A rubber lip seal keeps grease in, and dust out of, a robot's forearm joint. The forearm is cast aluminium and needs a running surface for the lip.

Datum: the forearm's shoulder, measured toward the joint.

- Forearm spigot: 100 mm diameter, 12 mm long from the shoulder.
- Seal: for a 105 mm shaft; its lip touches 7.9 to 8.7 mm from the shoulder.
- At assembly, the forearm with this part on it is pushed into the seal, spigot first.
- Motion: up to 200° either way, at 410 deg/s.
- No load but the lip's. The part must neither turn nor leak on the spigot.
- 400 needed each year.

The lip runs at π × 105 × 410/360 = 376 mm/s and always on the same line, where it would wear a groove into aluminium. The track is therefore stainless steel 420, turned from tube, hardened to 48 HRC and ground inside and out.

Spigot and seal leave a wall of about 2.5 mm. The bore is 100.04 mm, a gap for retaining compound, which both holds and seals the sleeve. A press fit would need force on a thin hardened ring.

The sleeve is 11 mm long, 1 mm less than the spigot, so it seats fully on the shoulder. Its free end tapers by 0.8 mm over 1.5 mm to open the lip at assembly. The full diameter begins 9.5 mm from the shoulder, so the lip stands 0.8 mm inside it.

CAD program (CadQuery, mm):

```python
"""Seal sleeve. Z runs from the tapered free end, at 0, to the end on the forearm's shoulder, at 11."""

import cadquery as cq

SEAL_SLEEVE = [(50.02, 0), (51.7, 0), (52.5, 1.5), (52.5, 11), (50.02, 11)]  # the lip would wear a groove into aluminium

result = cq.Workplane("XZ").polyline(SEAL_SLEEVE).close().revolve(360, (0, 0), (0, 1))
```
